Design the mounting for a stop that halts a travelling arm beside a long rodless cylinder. The stop is a small air cylinder, 54 mm square, with four M5 screws on a 40 mm square. Its 25 mm rod stands 14 mm out of its face when back and moves out 30 mm. The arm's buffer passes with its axis 25 mm from the long cylinder's side, and the rod must cross that axis. The long cylinder's top is 60 mm below the rod's axis. Its side has three T-slots 85.5, 121.5 and 157.5 mm below that axis, with nut bars for M5. The buffer pushes with up to 900 N along the slots. The stopping place must be adjustable along them. Twenty are needed a year.

A flat plate between the two cylinders does the job, and its thickness decides whether the stop works. With 12 mm, the rod reaches 44 − 12 = 32 mm beyond the plate, 7 mm past the buffer's axis. With 20 mm it would end 1 mm short of it.

I choose steel S235, laser-cut to 100 x 202 mm, tapped and zinc-plated. The stop's four threads go right through, and a 27 mm hole lets the rod pass with 1 mm all round.

Six screws in the three slots, 76 mm apart across, hold the plate by friction; loosened, it slides along. The push acts 121.5 mm above the middle row, which loads the worst screw with about 530 N. At 5 kN clamping and a friction of 0.15 each can hold 750 N. At the top row the plate bends with about 5 MPa and twists with about 6 MPa.

CAD program (build123d, mm):

```python
"""Stopper plate."""

import math
from functools import cache
from itertools import product as cross
from typing import NamedTuple
from build123d import *

X = Vector(1, 0, 0)
HERE = Location()
THREAD_PITCH = {3: 0.5, 4: 0.7, 5: 0.8, 6: 1, 8: 1.25, 10: 1.5, 16: 2}
CLEARANCE = {3: 3.4, 4: 4.5, 5: 5.5, 6: 6.6, 8: 9}
CAP, BUTTON, GRUB, EARTHING = "ISO4762", "ISO7380", "ISO4026", "earthing screw with captive toothed lock washer"
RETAINING = "bearing retaining screw with locking patch, flat head 19.5,"
SCREW_LENGTHS = {  # the lengths that are kept in stock
    CAP: {3: (8,), 4: (8, 16, 60), 5: (8, 16, 20, 35, 70, 110), 6: (25,), 8: (20,)},
    BUTTON: {4: (8,)},
    RETAINING: {8: (10,)},
    GRUB: {5: (5,)},
    EARTHING: {5: (8,)},
}
SCREW_NAMES = {CAP: "Cap screw", BUTTON: "Button screw", GRUB: "Set screw", EARTHING: "Earth screw", RETAINING: "Retaining screw"}


class Span(NamedTuple):
    """The room that a piece takes in its section."""

    x0: float
    x1: float
    y0: float
    y1: float
    z0: float
    z1: float
    x = property(lambda s: (s.x0 + s.x1) / 2)
    y = property(lambda s: (s.y0 + s.y1) / 2)
    z = property(lambda s: (s.z0 + s.z1) / 2)
    low = property(lambda s: Vector(s.x0, s.y0, s.z0))
    size = property(lambda s: (s.x1 - s.x0, s.y1 - s.y0, s.z1 - s.z0))

    def xs(self, inset=0):
        return self.x0 + inset, self.x1 - inset

    def ys(self, inset=0):
        return self.y0 + inset, self.y1 - inset

    def zs(self, inset=0):
        return self.z0 + inset, self.z1 - inset

    def but(self, **faces):
        return self._replace(**faces)

    def inset(self, x=0, y=0, z=0):
        return Span(*self.xs(x), *self.ys(y), *self.zs(z))


class Screws(NamedTuple):
    """A set of like screws. The points lie on the joint face, way is where the shanks point, grip is what they clamp."""

    kind: str
    d: int
    length: int
    grip: float
    seats: tuple
    size = property(lambda s: f"M{s.d}x{s.length}")
    name = property(lambda s: f"{SCREW_NAMES[s.kind]} {s.size}")

    def on(self, *places):
        return self._replace(seats=tuple(place * seat for place in places for seat in self.seats))


def about(middle, size):
    return middle - size / 2, middle + size / 2


def row(first, pitch, count):
    return tuple(first + k * pitch for k in range(count))


def grid(xs, ys, zs):
    return list(cross(*(v if isinstance(v, tuple) else (v,) for v in (xs, ys, zs))))


def facing(at, z_way, x_way=None):
    return Location(Plane(origin=at, z_dir=z_way, x_dir=x_way))


def screws(d, way, points, grip, bite=None, kind=CAP):
    length = next(n for n in SCREW_LENGTHS[kind][d] if n >= grip + (bite or 1.25 * d))
    return Screws(kind, d, length, grip, tuple(facing(point, way) for point in points))


def corner(span):
    """Where the origin of a piece lies: the low corner of its span."""
    return Pos(span.low)


def datum(span):
    """The work plane on which section sizes give a piece that has this corner as its origin."""
    return Plane(origin=-span.low)


FLOOR_Z = 120
UNLOADER_W = 1100
STAND = Span(152, 740, 222, 522, FLOOR_Z, 590)
STAND_PAD = Span(STAND.x0, STAND.x0 + 90, *STAND.ys(), STAND.z1, STAND.z1 + 8)
STAND_PLATE = Span(*STAND.xs(), STAND.y0, 500, STAND_PAD.z1, 610)
CASSETTE_XS = about(UNLOADER_W / 2, 450)
TRAVERSE_STROKE = CASSETTE_XS[1] - CASSETTE_XS[0]
TRAVERSE = Span(0, 750, 279, 395, STAND_PLATE.z1, 674)
TRAVERSE_SLIDER = Span(530, 670, *TRAVERSE.ys(2), TRAVERSE.z1 + 0.05, 715)
ABSORBER_BLOCK = Span(30, 60, 285, 358, TRAVERSE.z1, 712)
ABSORBER_NOSE = TRAVERSE_SLIDER.x0 - TRAVERSE_STROKE - ABSORBER_BLOCK.x0
OUT_HAND_Y = 380
OUT_REACH = 340
OUT_CYLINDER = Span(110, 178, -175, 1585, 762, 880)
OUT_GROOVE_ZS = row(OUT_CYLINDER.z0 + 20.5, 36, 3)
OUT_SLIDER = Span(OUT_CYLINDER.x1 + 0.05, 190, *about(OUT_HAND_Y + OUT_REACH, 200), *OUT_CYLINDER.zs(6))
MAST_PLATE = Span(OUT_SLIDER.x1, 202, *about(OUT_SLIDER.y, 110), OUT_SLIDER.z0, 988)
MAST_BRIDGE = Span(98, MAST_PLATE.x1, *about(OUT_SLIDER.y, 80), MAST_PLATE.z1, 1000)
MAST = MAST_BRIDGE.but(x1=MAST_BRIDGE.x0 + 15, z0=MAST_BRIDGE.z1, z1=1248)
LABEL_Y = 506
LABEL_OFFSET = 163
LABEL_STATION = LABEL_Y - LABEL_OFFSET - OUT_HAND_Y
STOPPER_ROD_D = 25
STOPPER_Z = 940
MAST_DOG = Span(118, 152, MAST.y1 - ABSORBER_BLOCK.size[0], MAST.y1, STOPPER_Z - 20, MAST_BRIDGE.z0)
STOPPER = Span(18, OUT_CYLINDER.x0 - 12, *about(MAST_DOG.y1 - ABSORBER_NOSE + LABEL_STATION - STOPPER_ROD_D / 2, 54), *about(STOPPER_Z, 54))
STOPPER_ROD = facing((STOPPER.x1, STOPPER.y, STOPPER_Z), X)
STOPPER_PLATE = Span(STOPPER.x1, OUT_CYLINDER.x0, *about(STOPPER.y, 100), OUT_CYLINDER.z0 + 8, STOPPER.z1 + 5)
STOPPER_SCREWS = screws(5, X, grid(STOPPER.x1, STOPPER.ys(7), STOPPER.zs(7)), 60, 10)
STOPPER_PLATE_SCREWS = screws(5, X, grid(OUT_CYLINDER.x0, STOPPER_PLATE.ys(12), OUT_GROOVE_ZS), 12, 8)  # the stop is set along the slots
CUT = Mode.SUBTRACT
FROM_BASE = (Align.CENTER, Align.CENTER, Align.MIN)


def listed(points):
    return points if isinstance(points, list) else [points]


def block(span, each=(HERE,), mode=Mode.ADD):
    with Locations(*[place * corner(span) for place in each]):
        Box(*span.size, align=Align.MIN, mode=mode)


def boss(points, way, d, length, mode=Mode.ADD):
    with Locations(*[facing(point, way) for point in listed(points)]):
        Cylinder(d / 2, length, align=FROM_BASE, mode=mode)


def bore(points, way, d, depth):
    boss(points, way, d, depth, CUT)


def holes_for(fixing, d, start, depth, each):
    """Holes on the axes of a set of screws; a piece that stands in several places gets those of each."""
    with Locations(*[place.inverse() * seat * Pos(0, 0, start) for place in each for seat in fixing.seats]):
        Cylinder(d / 2, depth, align=FROM_BASE, mode=CUT)


def clear(*fixings, each=(HERE,)):
    for fixing in fixings:
        holes_for(fixing, CLEARANCE[fixing.d], -fixing.grip, fixing.grip, each)


def tap_depth(fixing):
    return fixing.length - fixing.grip + math.ceil(6 * THREAD_PITCH[fixing.d]) / 2


def tap(*fixings, each=(HERE,), depth=None, sunk=0):
    for fixing in fixings:
        lead = sunk + 1 if fixing.kind == GRUB else 0
        holes_for(fixing, fixing.d, -lead, (depth or tap_depth(fixing)) + lead, each)


@cache
def make_stopper_plate():
    with BuildPart(datum(STOPPER_PLATE)) as part:
        block(STOPPER_PLATE)
        bore(tuple(STOPPER_ROD.position), X, STOPPER_ROD_D + 2, STOPPER_PLATE.size[0])
        tap(STOPPER_SCREWS)
        clear(STOPPER_PLATE_SCREWS)
    return part.part


result = make_stopper_plate()
```
